Where each arm of a spray drone leaves the body, the hole round it must be closed against splashes. The arm is a fixed 40 mm round tube. Measured from its axis, the opening has a round top of 35 mm radius centred 3 mm lower, straight sides at least 70 mm apart, and is open below, where the body's floor ends just inside the seal with its top 27 mm below the axis. The cover above lifts off for service while the arm stays, and the seal must stay with the arm. It sees sun, water and crop chemicals but no load; with four arms an aircraft, 1,200 are used a year.

The seal has to grip the tube yet let the cover go. Its bore is therefore 39.1 mm on the 40 mm tube, a stretch of about 2% that holds it without glue. Its outline has to stay about 0.3 mm inside the opening, so that the cover slides over it. The stretch over the tube pushes the whole outline out by about 0.3 mm, so a collar cut with only that gap would bear on the cover. It is therefore cut 0.6 mm inside the opening, with the sides 68.8 mm apart, which leaves about 0.3 mm once the collar is on the tube. The top is a single arc of 34.4 mm radius centred 3 mm below the axis, like the opening's. Two 34 mm arcs with a short flat between them would clear the opening by 0.3 mm at the crown and sides, but by only 0.01 mm at the shoulders, even before the stretch. The 0.3 mm gap round the fitted collar keeps out splashes, not a jet.

The shape is a plain arch with a flat foot at the opening's floor level, the same through its thickness. It can be die cut from sheet with one simple knife, so no rubber mould is needed.

EPDM stands sunlight and water; the crop chemicals in use should be checked on a sample. A thickness of 6 mm lets the collar stand square on the tube and keep its shape across the 15 mm of free rubber at each side.

The part in build123d (millimetres):

```python
"""Arm collar. Closes a corner of the shells round the arm against splashes; z runs out along the arm, y up."""

from build123d import *

ARM_Z = 472
TUBE_D = 40
PLATE_T = 3
FRAME_GAP = 48
PLATE_Z = ARM_Z - FRAME_GAP / 2 - PLATE_T  # top of the body's floor
ARCH_R, ARCH_DROP = 35, 3
COLLAR_T = 6
CUT = Mode.SUBTRACT


def one(builder):
    return builder.part.solids().sort_by(SortBy.VOLUME)[-1]


COLLAR_HALF, COLLAR_BORE = ARCH_R - 0.6, TUBE_D - 0.9  # the stretch over the tube takes about 0.3 mm of the gap
FOOT_Y = PLATE_Z - ARM_Z

with BuildPart() as collar:
    with BuildSketch(Plane.XY.offset(-COLLAR_T)) as plan:
        with BuildLine():
            Polyline((-COLLAR_HALF, -ARCH_DROP), (-COLLAR_HALF, FOOT_Y), (COLLAR_HALF, FOOT_Y), (COLLAR_HALF, -ARCH_DROP))
            ThreePointArc((COLLAR_HALF, -ARCH_DROP), (0, COLLAR_HALF - ARCH_DROP), (-COLLAR_HALF, -ARCH_DROP))
        make_face()
        fillet(plan.vertices().group_by(Axis.Y)[0], 1)
        Circle(COLLAR_BORE / 2, mode=CUT)
    extrude(amount=COLLAR_T)

result = one(collar)
```
